A closed motor, 0.4 N m from rest, needs a body that holds its wound stator and joins its two end shields. The shields are 90 mm across, and their shoulders must stand 95 mm apart. Their 6 mm long spigots measure 85.45 mm at the drive end and 85.95 mm at the far end, each with an O-ring of 1.5 mm cord. The stator is 86.08 mm in diameter and 50 mm long, and starts 19 mm from the drive shoulder. Two M5 tie rods draw the shields together. The motor works outdoors in water jets and must be earthed through its joints. 4,000 a year.

The body is a plain cylinder, so it starts as 90 x 2.5 mm steel tube, sawn and then bored and faced. A casting would need the same boring.

The bore has two sizes. From the far end it is 86 mm, so the stator is pressed in with 0.08 mm of interference. At 19 mm from the drive end it steps down to 85.5 mm, and the step stops the stator at its place. The smaller bore also fits the drive shield's spigot.

The wall is 2 mm round the stator. The ends are faced 95 mm apart, since they set the distance between the shields. Chamfers of 0.5 mm inside lead in the stator and the O-rings. The outside is painted, and the faced ends and the registers stay bare. The spigots have 0.05 mm of play in the registers, so the shields are earthed through the ends, on which the tie rods press their shoulders.

The part in CadQuery (millimetres):

```python
"""Motor shell."""

import cadquery as cq

LEAD_IN = 0.5
MOTOR_D = 90
SHELL_Z = 22
SHELL_L = 95
DRIVE_REGISTER_D = 85.5
STATOR_D = 86
STATOR_Z = 41

EDGE = 0.3

outside = [
    (MOTOR_D / 2 - EDGE, 0),
    (MOTOR_D / 2, EDGE),
    (MOTOR_D / 2, SHELL_L - EDGE),
    (MOTOR_D / 2 - EDGE, SHELL_L),
]
inside = [
    (DRIVE_REGISTER_D / 2 + LEAD_IN, 0),
    (DRIVE_REGISTER_D / 2, LEAD_IN),
    (DRIVE_REGISTER_D / 2, STATOR_Z - SHELL_Z),
    (STATOR_D / 2, STATOR_Z - SHELL_Z),
    (STATOR_D / 2, SHELL_L - LEAD_IN),
    (STATOR_D / 2 + LEAD_IN, SHELL_L),
]

result = (
    cq.Workplane("XZ")
    .polyline(outside + inside[::-1])
    .close()
    .revolve(360, (0, 0, 0), (0, 1, 0))
)
```
